The bearing housing of a furnace fan has a long nose with water round it, and this part is the outer wall of that water space, 15 a year. Measured inward from the door's face, a shoulder on the stainless housing stands at 15 mm with a 99.8 mm seat behind it, and a 4 mm closing ring, also 99.8 mm across, ends flush at 180 mm; a water tube inside reaches 48 mm from the axis. The finished nose is pushed through a 110.2 mm hole in the door; water stands at up to 3 bar inside, and furnace gas, at times a vacuum, outside.

Seat and closing ring ask for a 100 mm bore, and the door's hole leaves about 5 mm of radius for the wall. The pressure needs little of it. With 3 bar inside and vacuum outside, a 2 mm wall sees 0.4 × 51/2 = 10 N/mm². I take 2 mm because it welds without burning through and because 104 × 2 is a stock tube, so nothing has to be rolled. Its diameter may be off by 0.5 mm, though, and seat and closing ring leave only 0.2 mm of play, so a tube with a tight bore is turned out to 100 mm over the last 10 mm at each end.

The outside then clears the door's hole by 3 mm all round, and the water tube inside by 2. The length is 165 mm, from the shoulder to the ring's outer face, so both ends are plain saw cuts that lie where the welds go.

Stainless 304 matches the housing for TIG welding and doesn't rust in standing water, which would clog a space only 12 mm deep.

The part in build123d (millimetres):

```python
"""Nose sleeve. z = 0 is at the closing ring's outer face, 180 mm in from the door's face; z points back to the shoulder."""

from build123d import *

UP = (Align.CENTER, Align.CENTER, Align.MIN)
NOSE_L = 180
NOSE_SPIGOT_L = 15
NOSE_SLEEVE_D = 104
NOSE_SLEEVE_WALL = 2


def disc(d, z0, z1, at=(0, 0), mode=Mode.ADD):
    with Locations((*at, z0)):
        Cylinder(d / 2, z1 - z0, align=UP, mode=mode)


def ring(outer, inner, z0, z1, mode=Mode.ADD):
    turned([(inner / 2, z0), (outer / 2, z0), (outer / 2, z1), (inner / 2, z1)], mode)


def turned(profile, mode=Mode.ADD):
    """Revolves a list of (radius, z) about z."""
    with BuildSketch(Plane.XZ) as section:
        Polygon(*profile, align=None)
    revolve(section.sketch, axis=Axis.Z, mode=mode)


outer = NOSE_SLEEVE_D
inner = NOSE_SLEEVE_D - 2 * NOSE_SLEEVE_WALL
length = NOSE_L - NOSE_SPIGOT_L

with BuildPart() as tube:
    ring(outer, inner, 0, length) if inner else disc(outer, 0, length)

result = tube.part
```
